We need the jet-shaped delta body for a toy quadcopter, 200,000 a year: at most 330×290×60 mm and under 10 g.

Datum: floor under the rotor cross, nose toward -y. 47 mm rotors turn at (0, ±62.5), z 38.7, and (±56, 0), z 31.7. The wing motors reach down to z 3.5 and must clear the floor.

A frame enters from below: a tray of 32.4×59.4 mm, top at z 26, and arms 6 mm wide toward each rotor, which rise to z 30.3 up to 30 mm out (wings 20). A 33×60 mm cover at z 40 clamps the body to the tray. Between them stand a 25×47 mm board and four 4 mm posts at (±12.8, ±26). The battery holder lies below the tray, down to z 13.5.

It gets dropped from 1.5 m, and the battery can't balance a heavy nose.

Under 10 g at this size means very light foam, and 1.5 m drops rule out a brittle one. EPP beads at 25 g/l, moulded in a steam chest, give about 8 g for some 324 cm3 and spring back after a knock.

The wing is a plate about 6 mm thick that droops 6 degrees, with a fuller fuselage where the frame goes in. Rotor holes of 58 mm at nose and tail and 56 mm in the wings leave over 4 mm at the blade tips.

The clamped ledge is 14.8 mm thick in a 14 mm gap, so the foam is squeezed 0.8 mm and can't rattle. Tray pocket and arm slots open downward, and holes and pockets have at least 1.2 degrees of draft.

Three moulded feet set the ground height. The long nose is hollow from below to keep it light, and a web of about 6 mm braces the front foot inside the hollow.

The part in CadQuery (millimetres):

```python
"""Foam body."""

import math
import cadquery as cq

LONG_ARM, WING_ARM = 62.5, 56    # centre to nose and tail rotor, to wing rotor
LONG_HUB, WING_HUB = 41, 34      # top of the propeller hubs
LONG_HOLE, WING_HOLE = 58, 56    # rotor holes, at the height of the hubs
ROTORS = [("nose", -90, LONG_ARM, LONG_HUB, LONG_HOLE, 56, -1), ("left", 0, WING_ARM, WING_HUB, WING_HOLE, 106, 1),
          ("tail", 90, LONG_ARM, LONG_HUB, LONG_HOLE, 122, -1), ("right", 180, WING_ARM, WING_HUB, WING_HOLE, 68, 1)]
FOAM_DRAFT = 1.2
WING_Z, WING_T, WING_EDGE_R = 38, 6, 1.8     # ridge of the wing over the rotor cross, thickness, edge radius
ANHEDRAL, INCIDENCE = 6, 1
WING_TAPER, WING_TIP_Y = 0.45, 46.5          # degrees: from the tips forward, the plate thickens
PLANFORM = [(0, -182, 7), (9, -174.5, 10), (43, -85, 10), (133, WING_TIP_Y, 8), (18.5, 113.5, 3), (0, 103.5, 3)]   # x, y, corner radius
FUSELAGE = [(-178, 2.5, 33.5, 2.5, 30), (-174, 7, 38, 6, 28), (-168, 10.5, 40.5, 9, 26), (-158, 14.5, 42.5, 13, 23), (-140, 22, 45, 20, 19),
            (-115, 30, 46.5, 29, 15.5), (-90, 37, 47.3, 38, 14), (-62, 41, 48, 42, 13.5), (-30, 44, 48, 41, 13.5), (0, 44, 47.3, 40, 13.5),
            (30, 43, 45.7, 40, 13.8), (62, 40, 43.2, 41, 16.5), (82, 33, 41.7, 35, 20.5), (93, 25, 40.7, 27, 25), (101, 12, 38.8, 12, 35)]
BACK_SHAPE = [(0.3, 0.9), (0.6, 0.62), (0.85, 0.25)]       # share of the width, share of the height
BELLY_SHAPE = [(0.3, 0.995), (0.62, 0.94), (0.85, 0.56)]
CANOPY = [(-159, 5, 38, 40.5), (-155.5, 8.5, 37.5, 45), (-149, 12.5, 37, 48), (-140, 15.8, 36.5, 50), (-129, 17, 37.5, 50.8),
          (-119, 16.3, 39, 50.2), (-112.5, 14, 40.5, 48.2), (-109, 8, 41.5, 44.5)]       # y, half width, height of that width, crown
NACELLE = [(70, 64), (95.5, 48), (95.5, 82), (92.5, 87), (89.5, 84), (85.5, 88), (82.5, 85), (79.5, 89), (76, 86), (72, 91), (70, 85)]
NACELLE_UP, NACELLE_DOWN, NACELLE_KEEL_R = 3, 7, 8           # above and below the wing
FINS = [(77.8, 53.5, 84), (89.5, 47.5, 81.5)]                # x, front, rear
FIN_H, FIN_T, FIN_RAMP, FIN_TAIL = 9, 4, 16, 4
FEET = [(0, -123, 10, 7), (35, 46, 12, 3.5), (-35, 46, 12, 3.5)]      # x, y, width, radius of toe and heel
FOOT_L = 18
NOSE_POCKET = [(10, 27, -97, 7.5, -162), (29, 26.4, -97.6, 7, -161.4), (39, 13, -99, 4, -152)]
NOSE_WEB = 6                                                 # across the pocket, at the foot
GROOVE_W, GROOVE_DEPTH = 1.3, 0.9
GROOVES = [                                                  # panel lines of the left half
    [(0, 100), (18, 109.5), (122, 47), (45, -66.5), (34.7, -93.5), (9, -165), (6, -168.5), (3, -165), (0, -168.5)],
    [(110, 37.3), (42, -63), (45, -66.5)], [(42, -63), (34.7, -70), (20, -80)], [(34.7, -70), (34.7, -93.5)],
    [(42, -63), (42, -20)], [(42, 20), (42, 76.5)], [(33, 34), (91.5, 43.5), (104.5, 38.5), (122, 47), (77, 12.5)],
    [(91.5, 10.3), (91.5, 48)], [(104.5, 38.5), (104.5, 65)], [(18.5, 90.4), (74, 58)], [(34.3, 81.2), (34.3, 106)], [(54, 69.7), (54, 95)],
    [(38, -19.5), (29.5, -26.5), (27, -23.3), (24.5, -26.5), (22, -23.3), (19.5, -26.5), (16, -22.5)]]
POD_W, POD_L, POD_R = 33, 60, 4
COVER_SEAT = 40
POSTS = [(sx * 12.8, sy * 26) for sx in (1, -1) for sy in (1, -1)]
POST_D = 3.6
FOAM_GAP, FOAM_SQUEEZE = 0.3, 0.8
WELL_W, WELL_L = 27, 49                                      # opening for the board
TRAY_TOP = 26
LONG_ROOT, WING_ROOT = (26.2, 30.2), (13.6, 19.5)            # from where to where an arm laps the tray's ribs
ROOT_W = 6
RIB_H = 4.3


def slope(degrees):
    return math.tan(math.radians(degrees))


def both_sides(half):
    """A closed outline from its left half, which starts and ends on the centre line."""
    return [*half, *[(-p[0], *p[1:]) for p in half[-2:0:-1]]]


def cone(x, y, z0, z1, d, draft):
    """A round boss or core pin, d across at z0, that narrows toward z1."""
    height = abs(z1 - z0)
    return cq.Solid.makeCone(d / 2, d / 2 - height * slope(draft), height, cq.Vector(x, y, z0), cq.Vector(0, 0, 1 if z1 > z0 else -1))


def block(x, y, z0, z1, w, l, r, draft):
    """A rib, pad or pocket, w by l at z0 with corner radius r, that narrows toward z1."""
    sections = []
    for z, less in ((z0, 0), (z1, abs(z1 - z0) * slope(draft))):
        section = cq.Sketch().rect(w - 2 * less, l - 2 * less)
        if r:
            section = section.vertices().fillet(r - less).reset()
        sections.append(section.moved(cq.Location(cq.Vector(x, y, z))))
    return cq.Workplane("XY").placeSketch(*sections).loft(ruled=True)


def rounded_outline(corners):
    """A sketch from (x, y, corner radius)."""
    outline = cq.Sketch().polygon([c[:2] for c in corners + corners[:1]])
    for x, y, r in corners:
        if r:
            outline = outline.vertices(cq.selectors.NearestToPointSelector((x, y, 0))).fillet(r).reset()
    return outline


def wing_top(x, y):
    return WING_Z - abs(x) * slope(ANHEDRAL) + y * slope(INCIDENCE)


def prism(corners, along):
    wire = cq.Wire.makePolygon([cq.Vector(*c) for c in corners], close=True)
    return cq.Solid.extrudeLinear(cq.Face.makeFromWires(wire), cq.Vector(*along))


def wing_slab(top, bottom, reach=220):
    """All that lies between two depths under the wing's upper face."""
    corners = [(x, -reach, wing_top(x, -reach) - depth) for depth, xs in ((top, (-reach, 0, reach)), (bottom, (reach, 0, -reach))) for x in xs]
    return prism(corners, (0, 2 * reach, 2 * reach * slope(INCIDENCE)))


def wing_plate(reach=220):
    """The tapered plate of the left wing, run on straight past the centre line."""
    rise = reach * slope(ANHEDRAL)
    tip = wing_top(0, WING_TIP_Y) - WING_T
    upper = [(-reach, y, wing_top(0, y) + rise) for y in (-reach, reach)]
    lower = [(-reach, y, tip + (y - WING_TIP_Y) * slope(INCIDENCE + WING_TAPER) + rise) for y in (reach, -reach)]
    return prism(upper + lower, (2 * reach, 0, -2 * rise))


def arch(y, half, foot, crown, shape):
    points = [(half, y, foot), *[(half * u, y, foot + (crown - foot) * h) for u, h in shape[::-1]], (0, y, crown)]
    points += [(-x, y, z) for x, y, z in points[-2::-1]]
    return cq.Edge.makeSpline([cq.Vector(*p) for p in points], parameters=[float(i) for i in range(len(points))])


def fuselage():
    """Back and belly in one loft; both run out inside the wing."""
    sections = []
    for y, back, crown, belly, keel in FUSELAGE:
        top = arch(y, back, wing_top(back, y) - 1.5, crown, BACK_SHAPE)
        bottom = arch(y, belly, wing_top(belly, y) - WING_T + 1.5, keel, BELLY_SHAPE)
        sections.append(cq.Wire.assembleEdges([top, cq.Edge.makeLine(top.endPoint(), bottom.endPoint()),
                                               bottom, cq.Edge.makeLine(bottom.startPoint(), top.startPoint())]))
    return cq.Solid.makeLoft(sections)


def canopy():
    sections = []
    for y, half, foot, crown in CANOPY:
        top = arch(y, half, foot, crown, [(0.35, 0.93), (0.66, 0.72), (0.88, 0.4)])
        sections.append(cq.Wire.assembleEdges([top, cq.Edge.makeLine(top.endPoint(), top.startPoint())]))
    return cq.Solid.makeLoft(sections)


def nacelle():
    """The pod on the left wing's trailing edge, with its saw-tooth tail and two fins."""
    corners = [cq.Vector(x, y, 0) for x, y in NACELLE]
    inward = [cq.Vector(0, 0, 1).cross((b - a).normalized()) for a, b in zip(corners, corners[1:] + corners[:1])]
    mitres = [(a + b) * (1 / (1 + a.dot(b))) for a, b in zip(inward[-1:] + inward[:-1], inward)]

    def ring(depth, inset, shorter=0):
        points = [p + m * inset - cq.Vector(0, shorter if p.y > 70 else 0, 0) for p, m in zip(corners, mitres)]
        return cq.Wire.makePolygon([cq.Vector(p.x, p.y, wing_top(p.x, p.y) - depth) for p in points], close=True)

    keel = WING_T + NACELLE_DOWN
    pod = cq.Workplane(obj=cq.Solid.makeLoft([ring(keel, 1.6, NACELLE_KEEL_R / 2), ring(keel - NACELLE_KEEL_R / 2, 0.5, 1), ring(WING_T / 2, 0),
                                              ring(-NACELLE_UP / 2, 0.3), ring(-NACELLE_UP, 1.3)], True))
    for x, front, rear in FINS:
        foot, top = wing_top(x, front) - 1.5, wing_top(x, rear) + FIN_H
        outline = rounded_outline([(front - 2, foot, 0), (rear + 1.5, foot, 0), (rear - FIN_TAIL, top, 1.5), (front + FIN_RAMP - 3, top, 14)])
        fin = (
            cq.Workplane("YZ", origin=(x, 0, 0))
            .placeSketch(outline)
            .extrude(FIN_T, both=True)
            .intersect(block(x, (front + rear) / 2, foot - 1, top + 1, FIN_T + 1, 60, 0, 3))
            .edges()
            .filter(lambda e: abs(e.Center().x - x) > 1 and e.Center().z > foot + 0.1)
            .fillet(0.8)
        )
        pod = pod.union(fin)
    return pod


def foot(x, y, wide, toe):
    """A landing foot, shaped like a faired wheel."""
    top = wing_top(x, y) - WING_T + 2
    outline = rounded_outline([(y - FOOT_L / 2, 0, toe), (y + FOOT_L / 2, 0, toe), (y + FOOT_L / 2 + 2, top, 0), (y - FOOT_L / 2 - 2, top, 0)])
    return (
        cq.Workplane("YZ", origin=(x, 0, 0))
        .placeSketch(outline)
        .extrude(wide, both=True)
        .intersect(block(x, y, top + 1, -1, wide + 2, 40, 0, 2))
        .edges()
        .filter(lambda e: abs(e.Center().x - x) > 1 and e.Center().z < top - 0.1)
        .fillet(2)
    )


def grooves():
    """What the panel lines take out of wing and back."""
    lines = cq.Sketch()
    for line in GROOVES + [[(-x, y) for x, y in line] for line in GROOVES]:
        for (ax, ay), (bx, by) in zip(line, line[1:]):
            angle = math.degrees(math.atan2(by - ay, bx - ax))
            lines = lines.push([((ax + bx) / 2, (ay + by) / 2)]).slot(math.hypot(bx - ax, by - ay), GROOVE_W, angle).reset().clean()
    return (
        cq.Workplane("XY", origin=(0, 0, 15))
        .placeSketch(lines)
        .extrude(40)
        .cut(wing_slab(GROOVE_DEPTH, 40))
        .cut(fuselage().moved(cq.Location(cq.Vector(0, 0, -GROOVE_DEPTH))))
    )


def rotor_at(bearing, length):
    return length * round(math.cos(math.radians(bearing))), length * round(math.sin(math.radians(bearing)))


def rotor_holes(low=8, high=55):
    return [cone(*rotor_at(bearing, length), high, low, hole + 2 * (high - hub) * slope(FOAM_DRAFT), FOAM_DRAFT) for _, bearing, length, hub, hole, *_ in ROTORS]


def foam_well():
    """The opening through the ledge, for the board and the four posts."""
    well = block(0, 0, TRAY_TOP - 2, COVER_SEAT + 2, WELL_W + 0.8, WELL_L + 0.8, 2, FOAM_DRAFT)
    for x, y in POSTS:
        well = well.union(block(x - math.copysign(0.7, x), y - math.copysign(1.5, y), TRAY_TOP - 2, COVER_SEAT + 2, POST_D + 3, POST_D + 4.6, 2.2, FOAM_DRAFT))
    return well


def foam_seats():
    """The pocket for tray and battery holder, and a slot for each arm, all open below."""
    seats = block(0, 0, 6, TRAY_TOP - FOAM_SQUEEZE, POD_W + 1, POD_L + 1, POD_R + 0.5, FOAM_DRAFT)
    for _, bearing, length, _, hole, *_ in ROTORS:
        for slot in (block(length - hole / 2 - 5, 0, 6, TRAY_TOP + FOAM_GAP, 16, ROOT_W + 1.4, 0, FOAM_DRAFT),
                     block(arm_root(length)[1] - 4.2, 0, 6, TRAY_TOP + RIB_H + FOAM_GAP, 10, ROOT_W + 1.6, 0, FOAM_DRAFT)):
            seats = seats.union(slot.rotate((0, 0, 0), (0, 0, 1), bearing))
    return seats


def nose_pocket():
    """Round the nose foot, which runs up to the pocket's roof and is braced by a web."""
    x, y, wide, _ = FEET[0]
    sections = []
    for z, rear_half, rear, front_half, front in NOSE_POCKET:
        outline = rounded_outline([(-front_half, front, 3), (front_half, front, 3), (rear_half, rear, 4), (-rear_half, rear, 4)])
        sections.append(outline.moved(cq.Location(cq.Vector(0, 0, z))))
    pocket = cq.Workplane("XY").placeSketch(*sections).loft(ruled=True)
    for w, l, r in ((wide + 4, FOOT_L + 5, 3), (80, NOSE_WEB + 1, 0)):
        pocket = pocket.cut(block(x, y, NOSE_POCKET[-1][0] + 1, NOSE_POCKET[0][0] - 1, w, l, r, FOAM_DRAFT))
    return pocket


def foam_skin():
    """The body's outer shape, before holes and pockets."""
    wing = (
        cq.Workplane("XY")
        .placeSketch(rounded_outline(both_sides(PLANFORM)))
        .extrude(60)
        .intersect(cq.Workplane(obj=wing_plate()))
        .edges("not |Z")
        .fillet(WING_EDGE_R)
        .intersect(cq.Workplane("XY").box(200, 500, 200, centered=(False, True, True)))
        .mirror("YZ", union=True)
    )
    pod = nacelle()
    skin = wing.union(fuselage()).cut(grooves()).union(canopy()).union(pod).union(pod.mirror("YZ"))
    for place in FEET:
        skin = skin.union(foot(*place))
    return skin


def cover_recess():
    return block(0, 0, 55, COVER_SEAT, POD_W + 1, POD_L + 1, POD_R + 0.5, FOAM_DRAFT)


def arm_root(length):
    return LONG_ROOT if length == LONG_ARM else WING_ROOT


body = foam_skin()
for hole in rotor_holes():
    body = body.cut(hole)

result = body.cut(cover_recess()).cut(foam_seats()).cut(foam_well()).cut(nose_pocket())
```
